The container of our leaf machine rolls on pipe rails by four plastic rollers, each on a short fixed axle. That makes 120 axles a year.

Datum is the inner face of a 6 mm stainless bracket plate with a 16.2 mm hole; measure outward. The roller has a 16.3 mm bore, is 80.5 mm long and needs 1 mm of end play at each side, because it swells in damp air. It is kept on by a 24 mm washer, 2 mm thick, and an M8 × 16 bolt in the axle's end. The pipe's centre is at 42.5 mm. If the rails are uneven, two rollers carry the full container, 1,100 N each. The axle must not turn in the bracket or pull out through it. Wet leaf sap and washing water reach it.

Bending at the bracket sets the diameter. The weld holds the axle at the plate's inner face and the hole is 0.2 mm loose, so the load's lever is the full 42.5 mm. A 16 mm axle sees 1,100 × 42.5 / 402 = 116 MPa, about 60% of the yield of 304. That stainless also welds directly to the bracket and stands the sap.

A collar, 22 mm across and 4 mm thick, bears on the plate's inner face. It stops the axle from pulling through and gives the weld an edge away from the roller.

The shank ends 88.5 mm from the inner face. Less the 6 mm plate, that leaves 82.5 mm for an 80.5 mm roller, so the washer can be tightened on the axle's end without pinching it. The M8 thread is 18 mm deep and the bolt uses 14. Everything is round and on one axis, so it is turned from bar.

The part in OpenSCAD (millimetres):

```openscad
// Stub axle.

$fn = 96;

STUB_D = 16;
ROLLER_END_Y = 257.5;
ROLLER_PLAY = 1;  // at each end of a rail roller, so that the PA6 can swell in the damp
BRACKET_Y = 170;
THREAD_D = 8;
PITCH = 1.25;  // coarse thread
eps = 0.01;

end = ROLLER_END_Y + ROLLER_PLAY - BRACKET_Y;

// A blind tapped hole on the axis, down from the face at z.
// A blind thread is 2.2 d deep, and drilled 3 pitches further.
module end_thread(d, pitch, z) {
    core = (d - pitch) / 2;
    deep = round(2.2 * d);
    drilled = deep + ceil(3 * pitch);
    rotate_extrude()
        polygon([
            [0, z + eps],
            [d / 2, z + eps],
            [d / 2, z - deep],
            [core, z - deep],
            [core, z - drilled],
            [0, z - drilled - core * tan(31)]
        ]);
}

module stub_axle() {
    difference() {
        rotate_extrude()
            polygon([
                [0, -4],
                [11, -4],
                [11, 0],
                [STUB_D / 2, 0],
                [STUB_D / 2, end - 1],
                [STUB_D / 2 - 1, end],
                [0, end]
            ]);
        end_thread(THREAD_D, PITCH, end);
    }
}

stub_axle();
```
